- Holds the last buffer under the head of a robot gantry's vertical ram. If the ram sinks too far, the buffer lands on the slide below.
- Datum: the ram's flat face. The buffer's axis stands 77 mm out from it and points down. The buffer is 50 mm in diameter, with an M10 stud 20 mm long.
- Upward force: about 9 kN.
- On top stand a back plate, 80 wide and 12 thick, which is screwed to the ram, and an upright rib square to it. Both are joined to the shelf. The rib is 12 thick and stands on the shelf's centreline; a half-round cut-out in its lower edge, 10 mm in radius, leaves room over the stud's hole for drill, tap and the stud's tip.
- Room between the rail seats on either side: 134 mm.
- 20 a year.

The shelf is a short bracket arm loaded from below. From the back plate's front to the buffer's axis is 77 - 12 = 65 mm. At 80 × 20 mm, and without any help from the rib, the stress is 9,000 × 65 / 5,333 = 110 MPa. S235 bears that, so for the shelf itself the rib is reserve. The back plate does need the rib: alone, it would bend at its foot, 71 mm from the buffer's axis to the middle of its thickness, at 9,000 × 71 / 1,920 = 333 MPa, and S235 yields at 235.

The 20 mm thickness also gives the stud thread over its whole length. The M10 hole goes right through, on the centreline. A length of 110 mm carries the shelf 8 mm past the buffer's rim, so the rubber is backed over its full face. The width matches the back plate and leaves 27 mm to each rail seat.

It is a plain laser-cut rectangle, drilled and tapped. Tumbling takes its edges off, as the piece is small enough.

The model, in OpenSCAD:

```openscad
// Top stop shelf.

$fn = 96;

SLIDE_STOCK = 5.5;
SLIDE_PLATE = 40 - 2 * SLIDE_STOCK;
RAIL_SHOULDER = 5.5;
SEAT_T = 20 - RAIL_SHOULDER;  // thickness of the rail seats once they are milled
GUIDE_35_TOTAL = 48;  // profile rail 35, flanged block
TOP_STOP_W = 80;
TOP_STOP_SHELF = [110, 20];
SLIDE_GAP = SEAT_T + GUIDE_35_TOTAL;
TOP_BUFFER_X = SLIDE_GAP + SLIDE_PLATE / 2;  // from the ram's face to the middle of the slide plate

eps = 0.1;

length = TOP_STOP_SHELF[0];
thickness = TOP_STOP_SHELF[1];

difference() {
    translate([0, -TOP_STOP_W / 2, 0])
        cube([length, TOP_STOP_W, thickness]);
    translate([TOP_BUFFER_X, 0, -eps])
        cylinder(d = 10, h = thickness + 2 * eps);
}
```
